The toy's trailing wheels have hard plastic hubs that would slide and rattle on a desk. They need a tyre, 40,000 a year.

Measured outward from the wheel's inner side, the hub has a barrel 26 mm in diameter from 1 to 9 mm, tapering by one degree to the outside, with a wall 1.2 mm thick and an open rear edge. From 9 to 11.5 mm it steps down to 22 mm. The axle is 15 mm above the table, which fixes the rolling diameter. Up to 17 mm of width is free.

The builder stretches the tyre on by hand, without glue, and it must stay on when the toy is pushed sideways. Load is under 1 N per wheel.

Grip, and a fit by stretching alone, point to a soft TPE, moulded in one shot. The outside is moulded at 30 mm, and the width is 11.5 mm, flush with the hub's face. Stretched over the hub, the outside grows to about 30.5 mm and lifts the axle by 0.25 mm, so the tyre as drawn misses the axle's height. The moulded outside, WHEEL_D in the program, must come down to 29.5 mm, which grows to 30 mm on the hub.

The seat is 0.6 mm smaller than the barrel, a stretch of about 2.4 percent, which holds without a hard pull. Two features stop it from walking off. A bead 1 mm wide and 0.6 mm high closes behind the barrel's open edge, and a lip fills the step in front.

The tread has three grooves round it and 36 short cross grooves in each shoulder, all 0.3 mm deep. At that depth the soft tyre strips out of a plain mould. The shoulders are rounded, 1.2 mm inside and 2.2 mm outside.

CAD program (FreeCAD, mm):

```python
"""Tyre. As moulded: it is stretched over the hub."""

from math import radians, sqrt, tan

import FreeCAD as App
import Part
from FreeCAD import Vector

DRAFT = 1
WHEEL_D = 30
WHEEL_W = 11.5
BARREL_D = 26
BARREL_L = 9
FACE_D = 22
BEAD_W, BEAD_H = 1, 0.6  # the tyre's bead closes behind the hub's barrel
INNER_SHOULDER, OUTER_SHOULDER = 1.2, 2.2
TYRE_STRETCH, TREAD_DEPTH, TREAD_W, TREAD_PITCH, TREAD_BLOCKS = 0.6, 0.3, 0.6, 2.5, 36

radius, seat, lip = WHEEL_D / 2, (BARREL_D - TYRE_STRETCH) / 2, (FACE_D - TYRE_STRETCH) / 2

# Tread, from the inner shoulder to the outer one, with its three grooves
tread = [Vector(radius, 0, INNER_SHOULDER)]
for i in (-1, 0, 1):
    z = WHEEL_W / 2 + i * TREAD_PITCH
    tread += [
        Vector(radius, 0, z - TREAD_W / 2),
        Vector(radius - TREAD_DEPTH, 0, z - TREAD_W / 2),
        Vector(radius - TREAD_DEPTH, 0, z + TREAD_W / 2),
        Vector(radius, 0, z + TREAD_W / 2),
    ]
tread.append(Vector(radius, 0, WHEEL_W - OUTER_SHOULDER))

# Side faces and the seat on the hub
inside = [
    Vector(radius - OUTER_SHOULDER, 0, WHEEL_W),
    Vector(lip, 0, WHEEL_W),
    Vector(lip, 0, BARREL_L),
    Vector(seat - (BARREL_L - BEAD_W) * tan(radians(DRAFT)), 0, BARREL_L),
    Vector(seat, 0, BEAD_W),
    Vector(seat - BEAD_H, 0, BEAD_W),
    Vector(seat - BEAD_H, 0, 0),
    Vector(radius - INNER_SHOULDER, 0, 0),
]

bulge = 1 - sqrt(0.5)  # from a shoulder's corner to the middle of its arc, per radius
outer_arc = Part.Arc(
    tread[-1], Vector(radius - bulge * OUTER_SHOULDER, 0, WHEEL_W - bulge * OUTER_SHOULDER), inside[0]
).toShape()
inner_arc = Part.Arc(
    inside[-1], Vector(radius - bulge * INNER_SHOULDER, 0, bulge * INNER_SHOULDER), tread[0]
).toShape()

section = Part.Wire(Part.makePolygon(tread).Edges + [outer_arc] + Part.makePolygon(inside).Edges + [inner_arc])
tyre = Part.Face(section).revolve(Vector(0, 0, 0), Vector(0, 0, 1), 360)

# Cross grooves in both shoulders
groove_l = WHEEL_W - 2 * TREAD_PITCH
for z in (0, WHEEL_W):
    groove = Part.makeBox(
        2 * TREAD_DEPTH, TREAD_W, groove_l, Vector(radius - TREAD_DEPTH, -TREAD_W / 2, z - groove_l / 2)
    )
    tyre = tyre.cut([
        groove.rotated(Vector(0, 0, 0), Vector(0, 0, 1), i * 360 / TREAD_BLOCKS) for i in range(TREAD_BLOCKS)
    ])

result = tyre
Part.show(result)
```
